Two punched uprights form one face of a 19-inch rack in a telecom cabinet. A cross-piece at the top must make them a frame that can be lowered in from above; there is one such frame at the front and one at the rear.

- Hole columns: 465.1 ± 1.6 mm apart.
- Each upright is an angle of 2 mm steel. Its face flange runs from 225 to 298 mm from the rack's middle; its side flange reaches 40 mm back and has its inner face at 296 mm. The inside bend radius is 2 mm.
- The cross-piece may take the top two units, 88.9 mm of height, and must leave the third free.
- The uprights' front faces stay clear for equipment.
- Equipment weight goes into the uprights' own brackets. The cross-piece holds the frame square while it is handled; each upright weighs about 2.5 kg.
- Indoor air, −15 to +55 °C.
- Quantity: 1000 a year.

This piece sets a distance and keeps two corners square; it carries no equipment. A shallow channel of 1.5 mm galvanised DX51D, cut by laser and folded twice, is enough.

It lies behind the uprights' face flanges, so nothing stands proud where equipment is screwed on. Its height of 88 mm fills the two units it is allowed and stays 0.45 mm inside them at top and bottom.

At 580 mm long it overlaps each face flange by 65 mm. That gives an overlap of 65 × 88 mm. The uprights' 9.5 mm square holes take its inner 12 mm, and the channel's bends take 3 mm at top and bottom, which leaves 53 × 82 mm for welding, tall enough to stop the uprights from leaning sideways like a parallelogram. Its ends stop 6 mm short of the side flanges, clear of the 2 mm bend radius, so the columns can be set in a jig before welding.

The two 15 mm flanges point backward and keep the web from bending when the frame is lifted. They stay well within the uprights' 40 mm depth.

The part in CadQuery (millimetres):

```python
"""Rack header. A channel that ties two uprights behind their top two U."""

import cadquery as cq

T = 1.5
HEADER_W = 580
HEADER_H = 88
HEADER_D = 15

inside = (
    cq.Workplane("XY")
    .box(HEADER_W, HEADER_D, HEADER_H - 2 * T, centered=(True, False, True))
    .edges("|X and <Y")
    .fillet(T)
    .translate((0, T, 0))
)

header = (
    cq.Workplane("XY")
    .box(HEADER_W, HEADER_D, HEADER_H, centered=(True, False, True))
    .edges("|X and <Y")
    .fillet(2 * T)
    .cut(inside)
)

result = header
```
